We need the fixed gear round which a toy walker's turret drives itself. Take the top face of the hub's roof as zero height and the turret's axis as centre. The roof is 2 mm thick and has three 3 mm holes at 43.5 mm radius, at 12°, 132° and 252°. A collar of 47.4 mm inside radius surrounds the place. The turret's pinion has 10 teeth of module 0.8, 20° pressure angle and +0.35 profile shift. It runs inside your part with its axis at 34.4 mm radius, and its teeth stand from 3.0 to 8.3 mm high. The turret's flat plastic underside also rests and slides on your part at 8 mm height, with about 6 N. A slip clutch limits the turning moment to 1.2 N m. Indoor use, greased. 100,000 a year.

The pinion and its axis fix the tooth count: 2 × 34.4/0.8 + 10 = 96 internal teeth, with the same shift of 0.35. At the 38.4 mm pitch radius, 1.2 N m is 31 N on the teeth. The part is also a slide bearing, so I mould it in acetal, which does both jobs with a little grease.

The ring is 8 mm high, which puts its top at the turret's running height and gives the pinion 5 mm of face. Its outside radius is 43 mm, so 3.3 mm of wall stands behind the tooth roots. Three ears, 1.8 mm thick, carry pegs of 3.08 mm that press into the 3 mm holes. The turning moment puts 1.2/0.0435 = 28 N on them, 9 N each. The pinion also pushes the whole ring sideways with 31/cos 20° = 33 N, 11 N each. Where the two line up, a peg bears 20 N in shear, under 3 MPa, so no screws are needed. The pegs end 0.1 mm short of the roof's underside. Square ends, 0.08 mm larger than the holes, would catch on the rims, so each peg has a 0.3 mm chamfer at its end. Its tip is then 2.48 mm across and enters with 0.26 mm to spare all round, and 1.6 mm of the peg's length is left to press. The ears reach 46.2 mm radius, inside the collar, and one of them takes the gate, away from the teeth.

The part in FreeCAD (millimetres):

```python
"""Ring gear. Fixed in the collar; the turret slides on its top face."""

import FreeCAD as App
import Part
from FreeCAD import Vector
import math

FINE_DRAFT = 0.6
PLATE_T = 2
COARSE = 0.8
SHIFT = 0.35
THINNING = 0.06
WHEEL_TIP = 1.25
RING_Z = 96
RING_R, RING_T, RING_PEG_D = 43, 8, 3
RING_PEGS = [(43.5 * math.cos(math.radians(a)), 43.5 * math.sin(math.radians(a))) for a in (12, 132, 252)]


def peg(at, d, z0, z1, draft=FINE_DRAFT):
    """A round boss or core pin, d across at z0 and narrowing toward z1."""
    high = abs(z1 - z0)
    base, way = Vector(at[0], at[1], z0), Vector(0, 0, z1 - z0)
    if draft:
        return Part.makeCone(d / 2, d / 2 - high * math.tan(math.radians(draft)), high, base, way)
    return Part.makeCylinder(d / 2, high, base, way)


def teeth(module, count, shift, tip, root, thinning):
    """An involute gear of 20 degrees pressure angle, with a tooth on +x."""
    pressure = math.radians(20)
    pitch = module * count / 2
    base, top, foot = pitch * math.cos(pressure), pitch + module * (tip + shift), pitch - module * (root - shift)

    def involute(r):
        a = math.acos(min(base / r, 1))
        return math.tan(a) - a

    def half(r):
        return (module * (math.pi / 2 + 2 * shift * math.tan(pressure)) - thinning) / (2 * pitch) + involute(pitch) - involute(r)

    def at(r, side, n):
        angle = math.tau * n / count + side * half(r)
        return Vector(r * math.cos(angle), r * math.sin(angle), 0)

    start, edges = max(base, foot), []
    flank = [start, (2 * start + top) / 3, top]
    for k in range(count):
        rise = [at(r, -1, k) for r in flank]
        fall = [at(r, 1, k) for r in flank[::-1]]
        edges += [
            Part.Arc(*rise).toShape(),
            Part.LineSegment(rise[-1], fall[0]).toShape(),
            Part.Arc(*fall).toShape(),
            Part.LineSegment(fall[-1], at(start, -1, (k + 1) % count)).toShape(),
        ]
    return Part.Face(Part.Wire(edges))


ring = peg((0, 0), 2 * RING_R, 0, RING_T)
ring = ring.fuse([peg(p, RING_PEG_D + 2.4, 0, 1.8, 0) for p in RING_PEGS]).removeSplitter()
ring = ring.fuse([peg(p, RING_PEG_D + 0.08, 0, -PLATE_T + 0.1, 0) for p in RING_PEGS]).removeSplitter()
ends = [e for e in ring.Edges if e.CenterOfMass.z < -PLATE_T + 0.15]
ring = ring.makeChamfer(0.3, ends)  # leads the pegs into the roof's holes
ring = ring.cut(teeth(COARSE, RING_Z, SHIFT, 1.25, WHEEL_TIP, -THINNING).extrude(Vector(0, 0, RING_T)))

result = ring
Part.show(result)
```
